Under each side of a restaurant robot, a small wheel runs just clear of the floor and catches the robot when it leans. This part hangs that wheel from the base plate, whose underside is 106 mm above the floor. The plate has two 6.6 mm holes 16 mm apart and two 4.5 mm holes 38 mm apart, all in one fore-and-aft line; M6 screws from above reach 10.6 mm below it. The bought wheel is 50 mm across, on a fixed sleeve 22 mm long with an 8.2 mm bore. Its axis is level and crosswise, 28 mm above the floor, and its mid-plane lies 18.5 mm outboard of the hole line. The part stays at least 10 mm above the floor. At worst the wheel takes the robot's full 650 N, and 600 parts are made a year.

The wheel's load acts 18.5 mm outboard of the screws, which is 11 mm beyond the block's edge. About that edge, 7.5 mm from the screws, it pulls 650 x 11 / 7.5 / 2 = 480 N on each M6 screw, well below its clamping force.

A length of 50 x 15 aluminium flat bar does the job with a saw cut and drilling. It is 92 mm long and ends 14 mm above the floor. Its outboard face lies 11 mm from the wheel's mid-plane, so the sleeve seats directly on it.

The M8 hole for the wheel's screw goes right through the 15 mm, because aluminium needs a long thread. The M6 holes are tapped 15 mm deep. Two dowel holes, 38 mm apart and 7 mm deep, limit how far the block can twist under the plate. All holes in the upper end and the wheel's hole are drilled in one jig that stops on that end, which sets the wheel's height.

CAD program (CadQuery, mm):

```python
"""Outrigger block. A length of flat bar that two screws draw up under the base plate; a side wheel is screwed to its lower end.

The origin is the middle of the lower end, 14 mm above the floor; x points outboard and z up."""

import cadquery as cq

PITCH = {3: 0.5, 4: 0.7, 5: 0.8, 6: 1, 8: 1.25}
CASTOR_H = 86
CASTOR_BLOCK_T = 20
BASE_Z = CASTOR_H + CASTOR_BLOCK_T
PRESS = 0.01
BLOCK_THREAD = 15
DOWEL_D = 4
DOWEL_DEPTH = 7
SIDE_D = 50
SIDE_CLEAR = 3
SIDE_Z = SIDE_CLEAR + SIDE_D / 2
OUTRIGGER_BLOCK = (15, 50, 92)
OUTRIGGER_SCREW_PITCH = 16
OUTRIGGER_DOWEL_PITCH = 38
OUTRIGGER_BLOCK_Z = BASE_Z - OUTRIGGER_BLOCK[2]
SIDES = (1, -1)  # either way from the block's middle, along y


def tap(points, size, depth):
    """A blind tapped hole at each current location."""
    return points.cboreHole(size - PITCH[size], size, depth, depth + 3 * PITCH[size])


OUTRIGGER_SCREWS, OUTRIGGER_DOWELS = ([(0, s * pitch / 2) for s in SIDES] for pitch in (OUTRIGGER_SCREW_PITCH, OUTRIGGER_DOWEL_PITCH))
SIDE_AXLE_HOLE = (OUTRIGGER_BLOCK[0] / 2, 0, SIDE_Z - OUTRIGGER_BLOCK_Z)


block = cq.Workplane("XY").box(*OUTRIGGER_BLOCK, centered=(True, True, False))
block = tap(block.faces(">Z").workplane(origin=(0, 0, 0)).pushPoints(OUTRIGGER_SCREWS), 6, BLOCK_THREAD)
block = (
    block.faces(">Z").workplane(origin=(0, 0, 0))
    .pushPoints(OUTRIGGER_DOWELS)
    .hole(DOWEL_D - 2 * PRESS, DOWEL_DEPTH)
)
block = block.faces(">X").workplane(origin=SIDE_AXLE_HOLE).hole(8)

result = block
```
